The motor that turns a robot arm about its upright axis drives the reducer through one pair of spur gears. This part is the gear on the motor.

Datum: the motor's flange face.

- Motor shaft: 19 mm, with a 6 mm key. Its shoulder lies at 4 mm and its end at 42 mm. The end has an M6 thread for a screw and a washer 25 mm across.
- Mating wheel: module 2, 75 teeth, 20°, 18 mm wide, from 24 to 42 mm; centre distance 95 mm.
- The part enters through a 48 mm hole with the motor.
- Torque: 5 N·m steady, 14.5 N·m peak; up to 4,500 rpm, both ways, in oil.
- 60 a year.

A centre distance of 95 mm with a 75-tooth wheel leaves 20 teeth, 44 mm over the tips, which pass the 48 mm hole.

Peak torque gives 14.5 / 0.02 = 725 N at the teeth. Bending is 725 / (18 × 2) × 2.8 = 56 MPa and flank pressure about 530 MPa. Tempered 42CrMo4 running in oil takes that, so the gear is hobbed after tempering and needs no hardening or grinding.

The teeth are 20 mm wide and overlap the wheel by 1 mm at each end, so small errors in height don't matter. Behind them a 32 mm hub runs back to the shaft's shoulder. The whole is 39 mm long and stands 1 mm past the shaft's end, so the washer presses on the gear and not on the shaft.

Above the keyway almost 5 mm remain to the tooth roots.

The model, in build123d:

```python
"""Turret pinion."""

import math
from dataclasses import dataclass, replace
from functools import cache
from build123d import *

PITCH = {3: 0.5, 4: 0.7, 5: 0.8, 6: 1, 8: 1.25, 10: 1.5, 12: 1.75, 14: 1.5, 16: 2, 19: 1, 20: 2.5, 25: 1.5, 36: 1.5}  # ISO 261
CLEAR = {3: 3.4, 4: 4.5, 5: 5.5, 6: 6.6, 8: 9, 10: 11, 12: 13.5, 16: 17.5}  # ISO 273
COUNTERBORE = {3: 6.5, 4: 8, 5: 10, 6: 11, 8: 15, 10: 18, 12: 20, 16: 26}  # DIN 974
KEYS = {9: (3, 1.4), 11: (4, 1.8), 16: (5, 2.3), 19: (6, 2.8), 24: (8, 3.3), 32: (10, 3.3)}  # DIN 6885: width, depth in the hub
STANDING = (Align.CENTER, Align.CENTER, Align.MIN)
LEAD_IN = 0.5
SLOT_ROOM = 1  # of a dowel along its slot, each way


def facing(way, at):
    """The plane at that coordinate which looks along way, such as "+Z"."""
    normal = Vector(*[way[1] == axis for axis in "XYZ"])
    return Plane(normal * at, (0, 1, 0) if way[1] == "X" else (1, 0, 0), normal if way[0] == "+" else -normal)


def spot(way, at, point):
    """A point in space from its coordinate along way and its other two, in the order x, y, z."""
    place = list(point)
    place.insert("XYZ".index(way[1]), at)
    return tuple(place)


def circle(diameter, count, start=0, centre=(0, 0)):
    turns = [math.radians(start + 360 * k / count) for k in range(count)]
    return tuple((centre[0] + diameter / 2 * math.cos(t), centre[1] + diameter / 2 * math.sin(t)) for t in turns)


def centred(size, middle=0):
    return middle - size / 2, middle + size / 2


@dataclass(frozen=True)
class Holes:
    """A pattern of holes that enter the face which lies at `at` and looks along `way`."""
    way: str
    at: float
    points: tuple
    d: float
    depth: float
    kind: str = "drill"  # or tap, ream
    through: bool = False
    counterbore: tuple = ()  # diameter, depth
    countersink: float = 0

    def places(self, lift=0.0):
        """Where the heads of their screws bear."""
        plane, sunk = facing(self.way, self.at), self.counterbore[1] if self.counterbore else 0
        return [Plane(spot(self.way, self.at, p), plane.x_dir, plane.z_dir).offset(lift - sunk).location for p in self.points]

    def threads(self):
        return [thread(False, self.d, tuple(p.position), tuple((p * Pos(0, 0, -self.depth)).position)) for p in self.places()]

    def above(self, thickness, sunk=0.0, **changes):
        """The clearance or dowel holes of the piece that lies on these."""
        at = self.at + (thickness if self.way[0] == "+" else -thickness)
        if self.kind == "ream":
            return Holes(self.way, at, self.points, self.d, thickness, "ream", True)
        return replace(Holes(self.way, at, self.points, CLEAR[self.d], thickness, "drill", True, (COUNTERBORE[self.d], sunk) if sunk else ()), **changes)

    def slot(self, toward=(0, 0)):
        """The last of these dowel holes as a slot that points at what centres the piece, so that its dowel only clocks it."""
        u, v = self.points[-1]
        return replace(self, points=circle(2 * SLOT_ROOM, 2, math.degrees(math.atan2(v - toward[1], u - toward[0])), (u, v)))

    def hole_and_slot(self):
        """For a piece that goes over this pair of dowels."""
        return replace(self, points=self.points[:1]), self.slot(self.points[0])

    @property
    def drill_d(self):
        """The drill that goes first."""
        if self.kind == "tap":
            return math.ceil(10 * (self.d - PITCH[self.d]) - 0.1) / 10
        return self.d - (0.2 if self.d <= 13 else 0.5) * (self.kind == "ream")

    @property
    def drilled(self):
        """Depth of that drill's full diameter."""
        return self.depth + (3 * PITCH[self.d] if self.kind == "tap" else 1 if self.kind == "ream" else 0)


def thread(male, d, start, end, pitch=None):
    return {"male": male, "d": d, "pitch": pitch or PITCH[d], "from": start, "to": end}


@dataclass(frozen=True)
class Servo:
    """A bought servo motor: flange face on z = 0, shaft up, body below."""
    name: str
    square: float
    length: float
    flange: float
    pilot: float
    bolt_circle: float
    screw: int
    shaft: int
    shaft_length: float
    grams: int
    end_screw: int = 0

    def seat(self, way, at, centre, depth, through=False):
        return Holes(way, at, circle(self.bolt_circle, 4, 45, centre), self.screw, depth, "tap", through)


@dataclass(frozen=True)
class Gear:
    module: float
    teeth: int
    width: float
    thinning: float = 0.025  # of a tooth, in modules

    @property
    def radius(self):
        return self.module * self.teeth / 2

    @property
    def tip(self):
        return self.radius + self.module

    @property
    def backlash(self):
        return self.thinning * self.module


ANCHOR_DEPTH = 200
SERVO = "AC servo motor {}, 400 V {} kW, {} N m, {} rpm at most, 24 V brake, resolver, thermal protector, keyed shaft"
MOTOR_1 = Servo(SERVO.format(115, 1.6, 5, 4500), 115, 165, 12, 95, 130, 8, 19, 42, 6500, 6)
PINION_1 = Gear(2, 20, 20)
GEAR_HUB = 32
SHAFT_SHOULDER = 4


def block(xs, ys, zs, mode=Mode.ADD):
    with Locations(tuple(sum(span) / 2 for span in (xs, ys, zs))):
        Box(*(abs(b - a) for a, b in (xs, ys, zs)), mode=mode)


def along(axis, centre=(0, 0), at=0):
    """The plane square to that axis, with its origin on a line through centre."""
    plane = facing("+" + axis, at)
    return Plane(spot("+" + axis, at, centre), plane.x_dir, plane.z_dir)


def barrel(axis, d, start, end, centre=(0, 0), mode=Mode.ADD):
    with Locations(along(axis, centre, min(start, end))):
        Cylinder(d / 2, abs(end - start), align=STANDING, mode=mode)


def outline(plane, corners):
    """A sketch through corners (u, v) or (u, v, radius)."""
    area = sum(a[0] * b[1] - a[1] * b[0] for a, b in zip(corners, [*corners[1:], corners[0]]))
    with BuildSketch(plane, mode=Mode.PRIVATE) as sketch:
        Polygon(*[c[:2] for c in (corners if area > 0 else corners[::-1])], align=None)
        for u, v, radius in (c for c in corners if len(c) > 2 and c[2]):
            fillet(sketch.vertices().sort_by_distance((u, v, 0))[0], radius)
    return sketch.sketch


def turned(profile, axis="Z", centre=(0, 0), mode=Mode.ADD):
    """Revolves corners (radius, place along the axis)."""
    plane = along(axis, centre)
    revolve(outline(Plane(plane.origin, plane.x_dir, -plane.y_dir), profile), Axis(plane.origin, plane.z_dir), mode=mode)


def teeth(gear, start=0.0):
    """Involute teeth of 20 degrees round z; one tooth lies on +x."""
    base, root = gear.radius * math.cos(math.radians(20)), gear.radius - 1.25 * gear.module

    def involute(r):
        angle = math.acos(min(base / r, 1))
        return math.tan(angle) - angle

    def flank(k, side, r):
        half = (math.pi * gear.module / 2 - gear.backlash) / (2 * gear.radius) + involute(gear.radius) - involute(r)
        angle = 2 * math.pi * k / gear.teeth + side * half
        return r * math.cos(angle), r * math.sin(angle), start

    def hollow(k, side, rolled):
        """The root's curve, which the corner of the hob leaves as it rolls by."""
        corner = gear.module * (math.pi / 4 - 1.25 * slope) + gear.backlash / 2
        angle = 2 * math.pi * k / gear.teeth + side * (math.pi / gear.teeth - math.atan(rolled / root) - (corner - rolled) / gear.radius)
        return math.hypot(root, rolled) * math.cos(angle), math.hypot(root, rolled) * math.sin(angle), start

    slope, edges = math.tan(math.radians(20)), []
    run = 1.25 * gear.module / slope
    low = math.hypot(root, run)
    radii = [low + (gear.tip - low) * (k / 5) ** 1.5 for k in range(6)]
    for k in range(gear.teeth):
        for side in (-1, 1):
            edges += [Edge.make_spline([Vector(flank(k, side, r)) for r in radii]), Edge.make_three_point_arc(hollow(k, side, 0), hollow(k, side, 0.6 * run), flank(k, side, low))]
        edges += [Edge.make_line(flank(k, -1, gear.tip), flank(k, 1, gear.tip)), Edge.make_line(hollow(k, 1, 0), hollow(k + 1, -1, 0))]
    extrude(Face(Wire(edges)), gear.width, dir=(0, 0, 1))


def keyway(shaft, start, end):
    width, depth = KEYS[shaft]
    block((0, shaft / 2 + depth), centred(width), (start, end), Mode.SUBTRACT)


def pinion_length(motor):
    return motor.shaft_length + 1 - SHAFT_SHOULDER


def pinion(gear, motor):
    """It is keyed on the motor's shaft and pulled against its shoulder. That shoulder is z = 0 here, 4 mm from the motor's flange face, and the shaft's end lies toward +z."""
    length, r = pinion_length(motor), motor.shaft / 2
    with BuildPart() as blank:
        teeth(gear, length - gear.width)
        barrel("Z", GEAR_HUB, 0, length)
        turned([(0, 0), (r + LEAD_IN, 0), (r, LEAD_IN), (r, length), (0, length)], mode=Mode.SUBTRACT)
        keyway(motor.shaft, 0, length)
    return blank.part


@cache
def make_turret_pinion():
    return pinion(PINION_1, MOTOR_1)


SLAB = Pos(0, 0, ANCHOR_DEPTH)
UP = (0, 0, 1)


def axis_of(place, way=UP):
    return tuple(round(v, 6) for v in (place * Pos(*way)).position - place.position)


def way(body, frame, *stations):
    """Points of a cable on one body, each a place and a heading in that frame."""
    return [[body, tuple((SLAB * frame * Pos(*at)).position), axis_of(frame, tuple(Vector(heading).normalized()))] for at, heading in stations]


result = make_turret_pinion()
```
